- Carries heat from a motor's aluminium block across a narrow gap to the housing in which the block swings.
- One sits on each side of the block, round the swing axis. Together they pass up to 26 W.
- Gap: 1.1 mm between the block's flat flank and a round housing boss of 23 mm diameter, centred on the axis. The flank is larger than the boss.
- In the middle of the gap lies a bush flange, 15 mm across and 1 mm thick, which must stay free.
- Motion: the block swings by up to 1.5° in every stride. The pad must not hold it back.
- Housing open only below, warm, with some damp.
- 600 a year, two for each product.

Air in the gap would insulate, and a hard washer would touch at a few points only. A soft heat-conducting silicone of 3 W/mK fills it. The shape is a flat ring, so it is cut from sheet by laser.

The outside matches the 23 mm boss, as anything beyond it would touch no metal. The sheet is 1.5 mm thick, so the 1.1 mm gap squeezes it by about a quarter and keeps both faces pressed to their neighbours.

The 17 mm bore leaves the ring room to spread. A 15.5 mm bore would clear the bush flange by 0.25 mm all round while the ring is loose, but silicone keeps its volume: squeezed, a 3.75 mm wide ring grows to 3.75 × 1.5 / 1.1 = 5.1 mm, about 0.7 mm at each edge, and would press on the flange. With the 17 mm bore the ring is 3 mm wide, spreads by about 0.55 mm at each edge and stays 0.45 mm clear.

With the 17 mm bore, each squeezed ring covers 217 mm² of the boss: 0.0011 / (3 × 0.000217) = 1.7 K/W. A slip film of 0.01 mm and 0.2 W/mK adds 0.00001 / (0.2 × 0.000217) = 0.2 K/W. With 13 W a side, the two cost about 25 K. At the rim the swing is only 11.5 mm × tan 1.5° = 0.3 mm, which a slip film on one face takes up.

The model, in build123d:

```python
"""Gap pad. Soft heat-conducting silicone round a trunnion bush, squeezed between block and housing; its slip film slides 0.3 mm as the block swings."""

import math
from build123d import *

def sin(degrees):
    return math.sin(math.radians(degrees))


def tan(degrees):
    return math.tan(math.radians(degrees))


TRUNNION_BOSS_R = 11.5
GAP_PAD_BORE, GAP_PAD_THICK = 17, 1.5  # squeezed, the ring spreads 0.55 mm inward, and stays clear of the 15 mm bush flange


def spans(corners):
    """The lines (start, end) and arcs (start, end, middle, centre) round a list of corners."""
    stops = []
    for before, corner, after in zip(corners[-1:] + corners, corners, corners[1:] + corners[:1]):
        at = Vector(*corner[:2])
        if len(corner) < 3:
            stops.append((at, at))
            continue
        back, on = (Vector(*before[:2]) - at).normalized(), (Vector(*after[:2]) - at).normalized()
        half, inward = back.get_angle(on) / 2, (back + on).normalized()
        reach, centre = corner[2] / tan(half), at + inward * (corner[2] / sin(half))
        stops.append((at + back * reach, at + on * reach, centre - inward * corner[2], centre))
    out = []
    for stop, following in zip(stops, stops[1:] + stops[:1]):
        if len(stop) > 2:
            out.append(stop)
        if (following[0] - stop[1]).length > 1e-6:
            out.append((stop[1], following[0]))
    return out


def outline(corners):
    return Face(Wire([Edge.make_line(*s) if len(s) == 2 else Edge.make_three_point_arc(s[0], s[2], s[1]) for s in spans(corners)]))


def disc(centre, radius):
    return Face(Wire.make_circle(radius)).moved(Pos(*centre))


def as_face(shape):
    return outline(shape) if isinstance(shape, list) else shape


def extrude_z(shape, z0, z1, mode=Mode.ADD):
    """Extrudes a plan (x, y) from z0 up to z1."""
    extrude(Plane.XY.offset(z0) * as_face(shape), z1 - z0, dir=(0, 0, 1), mode=mode)


def hole(at, along, d, depth, mouth=0):
    """A flat-ended hole; mouth is the diameter of its 90 degree countersink or lead-in."""
    plane = Plane(origin=at, z_dir=along)
    add(Solid.make_cylinder(d / 2, depth, plane), mode=Mode.SUBTRACT)
    if mouth:
        add(Solid.make_cone(mouth / 2, d / 2, (mouth - d) / 2, plane), mode=Mode.SUBTRACT)


UP = (0, 0, 1)
bore = GAP_PAD_BORE
outside = 2 * TRUNNION_BOSS_R
height = GAP_PAD_THICK

with BuildPart() as piece:
    extrude_z(disc((0, 0), outside / 2), 0, height)
    hole((0, 0, 0), UP, bore, height)

result = piece.part
```
